An angler must hear line running off a reel. A sprung pin in the fixed side plate rattles over a toothed part on the spool's flange, which is to be designed here.

Datum: the flange face and the spool's axis.
- The spool has a boss 32 mm across that stands out of the flange, and three evenly spaced M2.5 threads, 5.2 mm deep, on a 19 mm radius. Screws are M2.5 × 6 with 5 mm heads.
- The pin is hardened, 4.7 mm across, with a 120° point that ends in a flat 0.2 mm across. Its spring gives about 2.5 N. When on, it stands at 26 mm radius with its tip 1.15 mm from the flange. When off, it stands at 30 mm and must touch nothing.
- The spool can move up to 1 mm toward the pin as the drag is released, and the tip must not then reach the flange.
- Salt water and some grease. 3,000 a year.

The pin needs regular gaps to fall into, and a flat notched ring gives them in one cut. I laser cut it from 1.5 mm 316 stainless and tumble off the burrs.

The thickness follows from the pin. Its tip, 1.15 mm from the flange, dips 0.35 mm into the notches. When the spool moves 1 mm closer, the notch's edges stop the point about 0.6 mm deep, the spring gives, and the tip stays clear of the flange. The nominal dip is small, so the sound depends on close axial sizes.

Thirty notches, 2.2 mm wide, run from the rim in to 24 mm radius, so the pin at 26 mm meets them squarely. At 0.35 mm deep the point is only 1.4 mm wide and drops in freely.

The outside is 54 mm. A pin switched off at 30 mm reaches in to 27.65 mm and so clears the rim by 0.65 mm. The bore is 32.4 mm, and three 2.8 mm holes take the screws.

CAD program (CadQuery, mm):

```python
"""Click plate."""

from math import cos, radians, sin
import cadquery as cq

SMALL_HOLE_D = 2.8
SPOOL_BOSS_D = 32
CLICK_D = 54
CLICK_T = 1.5
CLICK_TEETH = 30
CLICK_GAP = (2.2, 3)
CLICK_SCREW_R = 19


def clock(r, angle):
    """A point at an angle from +Y, counting as positive toward +X."""
    return r * sin(radians(angle)), r * cos(radians(angle))


CLICK_SCREWS = [clock(CLICK_SCREW_R, a) for a in (0, 120, 240)]

result = (
    cq.Workplane("XY")
    .circle(CLICK_D / 2)
    .circle(SPOOL_BOSS_D / 2 + 0.2)
    .extrude(CLICK_T)
    .polarArray(CLICK_D / 2, 0, 360, CLICK_TEETH)
    .slot2D(2 * CLICK_GAP[1], CLICK_GAP[0])
    .cutBlind(CLICK_T)
    .pushPoints(CLICK_SCREWS)
    .circle(SMALL_HOLE_D / 2)
    .cutBlind(CLICK_T)
)
```
